Design the front bumper of a robot truck of up to 8 kg; it also carries the forward sensors. Datum: the front axle's middle on the floor, x forward, z up.

It rests on a shelf at z = 88, with clearance holes from below at x = 86, y = ±26. Higher up, the axle housing offers side faces at y = ±30 with 2.3 mm pilot holes at x = 25, z = 99. An ultrasonic ranger, 17.6 mm deep, screws to a forward face at y = ±20.5, z = 96.5. A camera bracket screws to a rear face at x = 76, with screws at y = ±10, z = 94. The cameras reach forward to x = 90 and look ahead at z = 125, so stay below z = 122.

At full lock the tyres come close: keep within 95 mm of the centre line. For the truck's length, stay behind x = 115. Driving against a wall, the truck pushes with 65 N before its wheels spin. Two a year.

With two a year and bars that run in three directions, I print the whole frame in one piece of PA12; a bent and welded one would need a jig.

A solid pad, 62 mm wide and from x = 76 to 92, sits on the shelf and takes both sets of sensor screws. Two cross bars run through or above it: a 10 mm one at z = 94 and a 7.6 mm one that rises to z = 117, so its top stays at 121, under the cameras' axes. The bars end 90 mm from the centre line, clear of the tyres.

Two 7 mm braces run from the upper bar back to the housing. They meet the bar 80 mm apart, so 65 N at its middle gives at most 65 x 80 / 4 / 43 = 30 MPa, where PA12 bears about 45. Short struts tie the bars together.

The ranger's eyes reach x = 110 and the bar only 106, so with the bar alone a flat wall would meet the ranger first. The ranger would then take the 65 N, which a bumper must not allow. So the pad has two 7 mm stubs on its front face, at y = ±27, z = 94 and 22 mm long. They reach x = 114, 4 mm ahead of the eyes and inside the limit of 115, and stand 1 mm clear of the ranger's 45 mm wide board. Even one alone bears the 65 N easily, at 65 / 38 = 1.7 MPa. A narrow post can still come between them and reach the eyes.

CAD program (CadQuery, mm):

```python
"""Front bumper."""

import math
import cadquery as cq

SCREW_PILOT = 2.3
SCREW_CLEAR = 3.3
SMALL_PILOT = 1.7
BRACE_EYE, BRACE_Y = (25, 99), 30
PAD_Z, PAD_TOP, PAD_BACK, PAD_FACE, PAD_SCREW = 88, 100.5, 76, 92, (86, 26)
BUMPER_HALF = 89
SENSOR_SCREW_Y, SENSOR_SCREW_Z = 20.5, 96.5
BRACKET_SCREW_Y, BRACKET_SCREW_Z = 10, 94
STUB_Y, STUB_Z, STUB_D, STUB_L = 27, 94, 7, 22
SIDES = (1, -1)
X, Y, Z = cq.Vector(1, 0, 0), cq.Vector(0, 1, 0), cq.Vector(0, 0, 1)


def boss(place, way, d, length):
    """A cylinder that runs from place along way."""
    return cq.Workplane(cq.Plane(origin=place, normal=way)).circle(d / 2).extrude(length)


def tube(points, d, bend=8):
    """A round bar bent through points."""
    points = [cq.Vector(*p) for p in points]
    edges, here = [], points[0]
    for before, p, after in zip(points, points[1:], points[2:]):
        a, b = (before - p).normalized(), (after - p).normalized()
        half = a.getAngle(b) / 2
        start, end = p + a * (bend / math.tan(half)), p + b * (bend / math.tan(half))
        middle = p + (a + b).normalized() * (bend / math.sin(half) - bend)
        edges += [cq.Edge.makeLine(here, start), cq.Edge.makeThreePointArc(start, middle, end)]
        here = end
    edges.append(cq.Edge.makeLine(here, points[-1]))
    profile = cq.Wire.makeCircle(d / 2, points[0], points[1] - points[0])
    return cq.Workplane(obj=cq.Solid.sweep(profile, [], cq.Wire.assembleEdges(edges)))


def across(half):
    """A run of points on the +y side, carried on through its mirror image."""
    return half + [(x, -y, z) for x, y, z in half[::-1] if y]


half = BUMPER_HALF
pad = PAD_FACE

bar = tube(across([(72, half, 94), (85, 40, 94.5)]), 10, 20)
bar = bar.union(tube(across([(73.3, half - 5, 95), (77, half - 5, 108), (94, 40, 117), (102, 0, 117)]), 7.6, 5))
bar = bar.union(
    cq.Workplane("XY", origin=(PAD_BACK, 0, PAD_Z))
    .box(pad - PAD_BACK, 2 * 31, PAD_TOP - PAD_Z, centered=(False, True, False))
)

for s in SIDES:
    eye = (BRACE_EYE[0], s * BRACE_Y, BRACE_EYE[1])
    bar = (
        bar
        .union(tube([(93, s * 40, 116.5), (76, s * 37, 109), (55, s * 36, 74), (38, s * 34.5, 81.5), (BRACE_EYE[0], s * 34, BRACE_EYE[1])], 7, 9))
        .union(tube([(84.5, s * 40, 95), (89, s * 39.3, 114.7)], 6))
        .union(tube([(78.5, s * (half + 40) / 2, 95), (85, s * (half + 38) / 2, 112)], 4.5))
        .union(boss((40.5, s * 34.7, 80.4), (17, s * 1.5, -7.5), 12, 1.6))  # collar
        .union(boss(eye, Y * s, 8.4, 8))
        .cut(boss(eye, Y * s, SCREW_CLEAR, 8))
    )

for s in SIDES:
    bar = (
        bar
        .cut(boss((PAD_SCREW[0], s * PAD_SCREW[1], PAD_Z), Z, SCREW_PILOT, 11))
        # pilot holes: the ranger's in front, the camera bracket's behind
        .cut(boss((pad, s * SENSOR_SCREW_Y, SENSOR_SCREW_Z), X * -1, SMALL_PILOT, 7))
        .cut(boss((PAD_BACK, s * BRACKET_SCREW_Y, BRACKET_SCREW_Z), X, SCREW_PILOT, 11))
        .union(boss((pad, s * STUB_Y, STUB_Z), X, STUB_D, STUB_L))  # a wall meets these before the ranger
    )

result = bar
```
